Each roller of a pool-cleaning robot is a PVC tube under a foam sleeve. This part closes the tube's inner end and centres it on a fixed 10 mm axle. Positions run along the axle from the robot's centre plane.

1. A fixed divider has its face at 4.5 mm. Of all that turns, only the bush's flange may touch it, since nothing else stops the roller from sliding inward.
2. The tube begins at 8 mm. It is 63 mm outside and bored to 59.5 mm for a depth of 17 mm, with a 0.5 mm chamfer at the mouth.
3. The foam sleeve, 104 mm across, also begins at 8 mm and must be kept from creeping toward the divider.
4. A plain bush carries the roller: 12 mm outside, 10 mm long, with a flange 18 mm wide and 1 mm thick on the divider's side.
5. The bush passes on 60 N radially.
6. The roller must flood and drain freely, or it floats.
7. The joint to the tube is permanent, in chlorinated water.

Yearly need: 8,000.

Between the divider and the tube there is only 3.5 mm, and it has to hold a web, a bush flange and running clearance. The web is a flange from 5.9 to 8 mm, 2.1 mm thick. The bush's flange then ends at 4.9 mm, 0.4 mm clear of the divider. When the roller slides inward by that much, the flange runs on the divider and keeps the web 1 mm off it.

I mould it in ABS, which can be solvent-cemented to PVC. The spigot is 13 mm long and tapers from 59.4 to about 59.2 mm, which suits both the mould's draft and the film of cement. The small radius at its root lies in the tube's chamfer.

The flange is 72 mm across, 4.5 mm beyond the tube all round, and so stops the foam.

The boss round the bush is 16.8 mm across, a wall of 2.4 mm. Its 12 mm seat is reamed after moulding, so that the bush sits straight. Three 8 mm holes on an 18 mm radius let water in and air out; a sealed tube would hold about 0.35 l of air.

CAD program (CadQuery, mm):

```python
"""Inner hub."""

import cadquery as cq

WALL_ROUND = 1.2
SEAT_ROUND = 0.5
TUBE_FROM = 8
TUBE_SEAT = 59.5
HUB_FLANGE = 72  # keeps the sleeve off the divider
BUSH_D = 12
BUSH_L = 10
HUB_X = 5.9
DISC_SCREWS = 3
DRAIN_D = 8
DRAIN_R = 18


def edges_at(part, z, *radii):
    """The circles of about those radii that lie at that height."""
    return part.edges("%CIRCLE").filter(
        lambda e: abs(e.Center().z - z) < 0.01 and any(abs(e.radius() - radius) < 0.3 for radius in radii)
    )


tube, end, hub = TUBE_SEAT / 2, TUBE_FROM + 13, HUB_X + BUSH_L
cap = (
    cq.Workplane("XZ")
    .polyline([
        (BUSH_D / 2, HUB_X),
        (HUB_FLANGE / 2, HUB_X),
        (HUB_FLANGE / 2, TUBE_FROM),
        (tube - 0.03, TUBE_FROM),
        (tube - 0.16, end - 1),
        (tube - 0.7, end),
        (tube - 2, end),
        (tube - 2.2, TUBE_FROM),
        (8.4, TUBE_FROM),
        (8.3, hub),
        (BUSH_D / 2, hub),
    ])
    .close()
    .revolve(360, (0, 0, 0), (0, 1, 0))
)
cap = edges_at(cap, TUBE_FROM, tube - 0.03).fillet(SEAT_ROUND)
cap = edges_at(cap, TUBE_FROM, tube - 2.2, 8.4).fillet(WALL_ROUND)
cap = edges_at(cap, HUB_X, BUSH_D / 2).chamfer(0.4)

drains = (
    cq.Workplane("XY", origin=(0, 0, HUB_X))
    .polarArray(DRAIN_R, 60, 360, DISC_SCREWS)
    .circle(DRAIN_D / 2)
    .extrude(TUBE_FROM - HUB_X)
)

result = cap.cut(drains)
```
